- Insulates the wire of a servo motor's winding from the iron of one stator slot.
- Datum: the stator's axis and the middle of its stack, which is 39.9 ±0.2 long.
- The slot lies between two teeth 6.4 wide and 30° apart, from radius 25.6 to 33.7, with corners of 0.4. Its mouth is 2.2 wide and opens into a bore of 50.
- A flat winding needle passes through the mouth and has to clear a lane of 1.7 between the finished coils. A rotor turns in the bore.
- Moulded insulators cover both ends of the stack and leave a gap along the slot's walls for the liner. Beside the teeth it is 2 deep; beyond that the wire bends over the insulators' rounded edges.
- The drive switches a bus of about 310 V. The winding reaches about 116 °C.
- The liner has to stay put unaided until the coils are wound.
- Needed: 240,000 a year.

Copper space is what the slot is for, so the insulation has to be thin: a class F laminate of 0.2 on a PET core, die-cut flat and creased hot to the slot's outline. One sheet covers both walls and the floor, with no seam where wire could touch iron.

The film turns down into the mouth on both sides. That leaves 2.2 - 0.4 = 1.8 for the needle and guards the wire against the tooth tips' edges. It ends at radius 25.1, just short of the bore, so the rotor can't catch it.

Its length is 43.9, which puts 2 beyond each end of the stack. With the film's thickness that makes 2.2 of creepage from wire to iron. The creased sheet springs outward against the slot and holds itself during winding.

CAD program (build123d, mm):

```python
"""Slot liner. One sheet lines the whole slot that follows the tooth on +x and turns down into its mouth; its own spring holds it until the coils are wound."""

from math import cos, radians, sin, tan
from build123d import *

SLOTS, SHEET, SHEETS = 12, 0.35, 114  # the die counts sheets to a stack of 39.9 +-0.2
STACK = SHEET * SHEETS
STATOR_BORE = 50
TOOTH_W, TIP_BACK, YOKE_FACE, SLOT_FLOOR_W, SLOT_MOUTH, SLOT_R = 6.4, 25.6, 33.7, 11, 2.2, 0.4
LINER_T, LINER_CUFF = 0.2, 2  # the liner stands so far out of each end: 2.2 of creepage from wire to iron


def slope(angle):
    return tan(radians(angle))


def turned(point, angle):
    x, y = point
    return x * cos(radians(angle)) - y * sin(radians(angle)), x * sin(radians(angle)) + y * cos(radians(angle))


def nearest(sketch, points):
    return [sketch.vertices().sort_by_distance((x, y, 0))[0] for x, y in points]


def slot_corners():
    """The slot that follows the tooth on +x, from one side of its mouth round to the other."""
    middle = 180 / SLOTS
    mouth = lambda u: (u, u * slope(middle) - SLOT_MOUTH / 2 / cos(radians(middle)))
    half = [mouth(TIP_BACK - 3), mouth(TIP_BACK), (TIP_BACK, TOOTH_W / 2), (YOKE_FACE, TOOTH_W / 2), (YOKE_FACE, SLOT_FLOOR_W / 2)]
    return half + [turned((u, -v), 2 * middle) for u, v in half[::-1]]


def slot_outline():
    with BuildSketch() as slot:
        Polygon(*slot_corners(), align=None)
        fillet(nearest(slot, slot_corners()[1:-1]), SLOT_R)
    return slot.sketch


LINER_L, LIP_END = STACK + 2 * LINER_CUFF, STATOR_BORE / 2 + 0.1


def lined_slot():
    """What the liner leaves of the slot."""
    slot = slot_outline()
    with BuildSketch() as room:
        add(slot)
        offset(amount=-LINER_T)
    return room.sketch


slot, room = slot_outline(), lined_slot()
with BuildPart() as liner:
    with BuildSketch():
        add(slot)
        add(room, mode=Mode.SUBTRACT)
        Rectangle(2 * LIP_END, STATOR_BORE, rotation=180 / SLOTS, mode=Mode.SUBTRACT)
    extrude(amount=LINER_L / 2, both=True)

result = liner.part
```
